- Presses a toothed belt into a grooved block, so that the belt pulls a carriage along.
- Datum: centre of the belt's back, over the middle of the block.
- Belt: 12 mm wide, with a flat back. It pulls with up to 157 N.
- Block: 27 mm long, with M3 threads 9 mm each way along the belt and 8 mm each way across it.
- Room across the belt: 13.5 mm each way, to the bed below and the carriage above. Both move relative to each other.
- Room outward: 5.6 mm from the belt's back to the nearest wall, screw heads included.
- Indoors, no service beyond belt changes.
- 1,800 a year.

The teeth carry the pull; the cap only has to keep them from climbing out of their grooves. A flat plate does that, 27 mm long like the block and 3 mm thick.

Screw heads decide the detail. An M3 cap screw standing on the plate would need 3 + 3 = 6 mm, and there are 5.6 mm. Countersunk heads lie flush and leave 2.6 mm. The four screws pass the belt's edges at 0.5 mm, so they also keep it from wandering sideways.

The plate is 25 mm wide. That leaves about 1.1 mm of edge outside the countersinks, and 1 mm of air to the bed and to the carriage. It is milled from 6061-T6 plate in two set-ups, tumbled and anodised.

The model, in CadQuery:

```python
"""Clamp cap."""

import cadquery as cq

BOTH = (-1, 1)
CLEARANCE = {3: 3.4, 4: 4.5, 5: 5.5, 6: 6.6}
COUNTERSINK = 2.24  # ISO 10642 head, in thread diameters
CLAMP_L = 27
CLAMP_CAP_T, CLAMP_CAP_H = 3, 25
CLAMP_CAP_SCREWS = [(i * 9, j * 8) for i in BOTH for j in BOTH]

cap = (
    cq.Workplane("XY")
    .box(CLAMP_L, CLAMP_CAP_H, CLAMP_CAP_T, centered=(True, True, False))
    .edges("|Z")
    .fillet(1.5)
    .faces(">Z")
    .workplane(origin=(0, 0, CLAMP_CAP_T))
    .pushPoints(CLAMP_CAP_SCREWS)
    .cskHole(CLEARANCE[3], COUNTERSINK * 3, 90)
)

result = cap
```
